All avionics of a cargo drone sit on one removable floor under its canopy. From the deck's centre, the floor rests on four flanges that form a square turned by 45°, 190 to 216 mm out, each with two M4 threads 207 mm out and 110 mm to either side. The rims' inner edges are 281 mm away on all four sides. Below, motor fuses lie within 65 mm of the centre and must stay in reach. A lead bundle rises through a 50 mm hole 200 mm to the right, and thin leads go down to each arm. To be carried: a flight controller tray on M3 dampers at ±62 and ±46 mm; five units on pairs of M3 screws, one 102 mm and four 82 mm apart; a 150 × 76 mm board on six posts and two of 64 × 40 mm on four each. Together that is under 1 kg, at 2.5 g. Build rate: 60 a year.

Under 1 kg at 2.5 g is some 25 N, so a flat 2 mm sheet of 5052 is enough; it is laser-cut and powder coated.

The outline is a 432 mm square turned to match the flanges, with its tips cut off 262 mm from the centre. It covers the flanges to their outer edge and passes the rims with 19 mm to spare, so it lifts straight out.

A 136 mm opening in the middle gives access to the fuses. The dampers stand just outside it, so the flight controller's tray bridges the opening and comes away for a fuse change.

All 28 small fixings, clinch nuts and standoffs alike, use the same 4.2 mm hole, reamed after cutting. Beside them are eight 4.5 mm screw holes, one 50 mm hole for the rising bundle and four of 20 mm for the arms' leads.

The model, in FreeCAD:

```python
"""Top deck."""

import math
import FreeCAD as App
import Part
from FreeCAD import Vector

SIDES = (1, -1)
CORNERS = ((1, -1), (1, 1), (-1, 1), (-1, -1))
CLEAR = {3: 3.4, 4: 4.5, 5: 5.5, 6: 6.6, 8: 9}  # ISO 273 clearance holes
SHEET = 2
STANDOFF_HOLE = 4.2
ARM_ANGLES = (-45, 45, 135, 225)
DECK_SCREW_R, DECK_SCREW_Y = 207, 110
TOP_DECK_R = 216
TOP_DECK_TIP = 262
GROMMET_HOLE = 20
WIDE_GROMMET_HOLE = 50
RISER_X, SIGNAL_R = 200, 150
HATCH_D = 136  # over the motors' fuses
DAMPER_X = 62
DAMPER_Y = 46
HUB_BOARD_Y = 120
HUB_BOARD_HOLES = [(x, y) for x in (-70, 0, 70) for y in (-33, 33)]
ARMING_L, ARMING_W, ARMING_BOARDS = 64, 40, ((138, 68), (138, -68))
ARMING_HOLES = [(x * (ARMING_L / 2 - 4), y * (ARMING_W / 2 - 4)) for x, y in CORNERS]
UNITS = {"Radio": (90, 60, 24), "Receiver": (70, 50, 16), "Converter": (70, 36, 20)}
RADIO_Y, RECEIVER_X, MAIN_CONVERTER_Y, CONVERTER_X, CONVERTER_Y, UNIT_EAR = -125, -150, 190, 125, 24, 6


def drill(shape, points, d):
    """Holes square to the sheet, right through."""
    return shape.cut([Part.makeCylinder(d / 2, SHEET + 2, Vector(x, y, -1)) for x, y in points])


def circle_of(count, radius, first=0):
    return [(radius * math.cos(math.radians(first + 360 * k / count)), radius * math.sin(math.radians(first + 360 * k / count))) for k in range(count)]


def four_ways(points, first=0):
    return [tuple(App.Rotation(Vector(0, 0, 1), first + 90 * k).multVec(Vector(x, y, 0)))[:2] for k in range(4) for x, y in points]


def mirrored(x, y):
    return [(x, y), (x, -y)]


DECK_HOLES = four_ways(mirrored(DECK_SCREW_R, DECK_SCREW_Y), ARM_ANGLES[0])
SIGNAL_HOLES = circle_of(4, SIGNAL_R, ARM_ANGLES[0])
DAMPERS = [(x * DAMPER_X, y * DAMPER_Y) for x, y in CORNERS]
STANDOFFS = [(x, HUB_BOARD_Y + y) for x, y in HUB_BOARD_HOLES] + [(x + dx, y + dy) for x, y in ARMING_BOARDS for dx, dy in ARMING_HOLES]
CONVERTERS = mirrored(CONVERTER_X, CONVERTER_Y)
UNIT_SPOTS = [("Radio", (0, RADIO_Y)), ("Receiver", (RECEIVER_X, 0)), *(("Converter", p) for p in [(0, MAIN_CONVERTER_Y), *CONVERTERS])]
UNIT_HOLES = [(x + s * (UNITS[name][0] / 2 + UNIT_EAR), y) for name, (x, y) in UNIT_SPOTS for s in SIDES]

# a square standing on its corner, with its four tips cut off
tip_half_width = TOP_DECK_R * math.sqrt(2) - TOP_DECK_TIP
outline = [Vector(x, y, 0) for x, y in four_ways(mirrored(TOP_DECK_TIP, -tip_half_width))]
part = Part.Face(Part.makePolygon(outline + outline[:1])).extrude(Vector(0, 0, SHEET))
part = part.makeFillet(10, [e for e in part.Edges if e.BoundBox.ZLength > SHEET / 2])

part = drill(part, [(0, 0)], HATCH_D)
part = drill(part, DECK_HOLES, CLEAR[4])
part = drill(part, SIGNAL_HOLES, GROMMET_HOLE)
part = drill(part, [(RISER_X, 0)], WIDE_GROMMET_HOLE)
part = drill(part, DAMPERS + UNIT_HOLES + STANDOFFS, STANDOFF_HOLE)

result = part
Part.show(result)
```
